A serving robot's right drive wheel, as seen from the front, is sprung, and this arm carries its gearmotor. Sizes are in mm from the floor midway between the wheels: x outward, y rearward, z up.

- Gearhead: 80 square, its face at x 162, centred at y 0, z 88. Four M5 threads at its corners, on a 94 circle; 34 pilot at z 75.
- Pivot: a 10 pin along x at y −115, z 35, in two pressed bushes of 14 outside diameter. The fork's cheeks face each other at x 99.5 and 170.5.
- Spring: 42 across, pressing down at x 134, y 74, z 106, round a fixed upright guide of 10.
- Tie bar to the left arm: end face at x 162, M6 threads at y ±18, z 158.
- Travel: 5° each way, ended by rubber buffers 22 across round the spring's guide: one below the arm with its top at z 83, one above with its underside at z 123.6.
- Wheel: centred at x 200, carrying 150 N, at worst 345 N; 80 N braking at the floor.
- The chassis, z 69 to 75, leaves y ±84 free from x 158 outward.
- Dry indoor floors, some spills; 200 a year.

The arm has to join four interfaces that don't all lie in one plane, so I fold it from one piece of 6 mm S235, laser-cut and zinc-plated. Welding separate ears would add distortion just where the pivot needs alignment.

The main plate stands against the gearhead. Its front end folds round into a second ear, 60 mm inboard, so the pin holds the arm at two points. Both 14 mm bores are reamed in line after bending.

At the rear a tab folds inward under the spring. It lies 68 mm above the pivot, so 5° of swing moves it about 6 mm along y. A 27 × 13 mm slot lets it pass the 10 mm guide, and a round relief at the tab's root keeps the bend from tearing.

The wheel's 345 N acts 35 mm outside the plate. That is 12 N m. Spring and buffer then press the tab down with up to 345 × 115 / 189 = 210 N, 31 mm inside the plate, which bends it the same way and adds 6.5 N m. If one section took all 18.6 N m, it would see about 39 MPa at the pilot hole, or 52 MPa at the tie bar's screws, against a yield of 235 MPa. The plate's crest reaches up to the tie bar's two screws.

The model, in CadQuery:

```python
"""Right swing arm. Built where it works, as it stands on a level floor."""

import cadquery as cq

PLATE = 6
CLEAR = {3: 3.4, 4: 4.5, 5: 5.5, 6: 6.6, 8: 9}
BAY_WHEEL = 84
WHEEL_D = 150
AXLE_Z = WHEEL_D / 2
GEAR_SIZE = 80
GEAR_OFFSET = 13
GEAR_BOLTS = 47
GEAR_PILOT = 34
GEAR_FACE_X = 162
PIVOT_Y = -115
PIVOT_Z = 35
PIVOT_EDGE = 15
AXLE_TIE_Z = 158
AXLE_TIE_SCREW_Y = 18
AXLE_TIE_EDGE = 11
EAR_X, EAR_H, EAR_REACH = 102, 30, 34  # the swing arm's inner ear, and how far the arm's nose stands ahead of the pivot
SWING_TOP, PILOT_PLAY = 146, 0.5
BUSH_D = 14
SPRING_X, SPRING_Y, TAB_Z, TAB_W, TAB_REACH, TAB_SLOT, TAB_SLOT_BEHIND = 134, 74, 100, 48, 23, (27, 13), 1
SPRING_Z = TAB_Z + PLATE

x, nose, half = GEAR_FACE_X + PLATE, PIVOT_Y - EAR_REACH - PLATE, GEAR_SIZE / 2 + 2
low, gear_z, tail, knee = PIVOT_Z - PIVOT_EDGE, AXLE_Z + GEAR_OFFSET, SPRING_Y + TAB_W / 2, SPRING_Z + PLATE + 4
high, relief, crest, crest_half = low + EAR_H, (tail - TAB_W - half) / 2, AXLE_TIE_Z + AXLE_TIE_EDGE, AXLE_TIE_SCREW_Y + AXLE_TIE_EDGE

# the bent nose; the inside radius is one thickness
fork = (
    cq.Workplane("XY", origin=(0, 0, low))
    .polyline([
        (EAR_X, PIVOT_Y + PIVOT_EDGE), (EAR_X, nose), (x, nose), (x, PIVOT_Y),
        (GEAR_FACE_X, PIVOT_Y), (GEAR_FACE_X, nose + PLATE),
        (EAR_X + PLATE, nose + PLATE), (EAR_X + PLATE, PIVOT_Y + PIVOT_EDGE),
    ])
    .close()
    .extrude(EAR_H)
    .edges("|Z").filter(lambda e: abs(e.Center().y - (nose + PLATE)) < 0.1).fillet(PLATE)
    .edges("|Z and <Y").fillet(2 * PLATE)
)

side_plane = cq.Workplane("YZ", origin=(GEAR_FACE_X, 0, 0))
side = (
    side_plane
    .moveTo(PIVOT_Y, low)
    .lineTo(-2 * half, low)
    .lineTo(-half, gear_z - half)
    .lineTo(half, gear_z - half)
    .lineTo(half, knee)
    .threePointArc((half + relief, knee + relief), (half + 2 * relief, knee))  # a round root beside the spring's tab
    .lineTo(tail, knee)
    .lineTo(tail, SWING_TOP)
    .lineTo(half + 2 * relief, SWING_TOP)
    .lineTo(crest_half, crest)
    .lineTo(-crest_half, crest)
    .lineTo(-BAY_WHEEL, high)
    .lineTo(PIVOT_Y, high)
    .close()
    .extrude(PLATE)
    .edges("|X")
    .filter(lambda e: e.Center().y > PIVOT_Y + 1 and abs(e.Center().z - knee) > 1)
    .fillet(6)
)
gear_bolts = (
    cq.Workplane("YZ", origin=(GEAR_FACE_X, 0, gear_z))
    .polarArray(GEAR_BOLTS, 45, 360, 4)
    .circle(CLEAR[5] / 2)
    .extrude(PLATE)
)
tie_screws = (
    cq.Workplane("YZ", origin=(GEAR_FACE_X, 0, AXLE_TIE_Z))
    .pushPoints([(-AXLE_TIE_SCREW_Y, 0), (AXLE_TIE_SCREW_Y, 0)])
    .circle(CLEAR[6] / 2)
    .extrude(PLATE)
)
pilot = (
    cq.Workplane("YZ", origin=(GEAR_FACE_X, 0, AXLE_Z))
    .circle((GEAR_PILOT + PILOT_PLAY) / 2)
    .extrude(PLATE)
)
side = side.cut(gear_bolts).cut(tie_screws).cut(pilot)

tab = (
    cq.Workplane("XZ", origin=(0, SPRING_Y, 0))
    .polyline([
        (SPRING_X - TAB_REACH, TAB_Z), (x, TAB_Z), (x, knee + 2),
        (GEAR_FACE_X, knee + 2), (GEAR_FACE_X, SPRING_Z), (SPRING_X - TAB_REACH, SPRING_Z),
    ])
    .close()
    .extrude(TAB_W / 2, both=True)
    .edges(cq.selectors.NearestToPointSelector((GEAR_FACE_X, SPRING_Y, SPRING_Z))).fillet(PLATE)
    .edges("|Y and >X and <Z").fillet(2 * PLATE)
)
# the tab moves back as it drops, and forward as it rises
slot = (
    cq.Workplane("XY", origin=(SPRING_X, SPRING_Y + TAB_SLOT_BEHIND, TAB_Z))
    .slot2D(*TAB_SLOT, 90)
    .extrude(PLATE)
)

pivot = (
    cq.Workplane("YZ", origin=(EAR_X - 1, PIVOT_Y, PIVOT_Z))
    .circle(BUSH_D / 2)
    .extrude(x - EAR_X + 2)
)

result = fork.union(side).union(tab).cut(slot).cut(pivot)
```
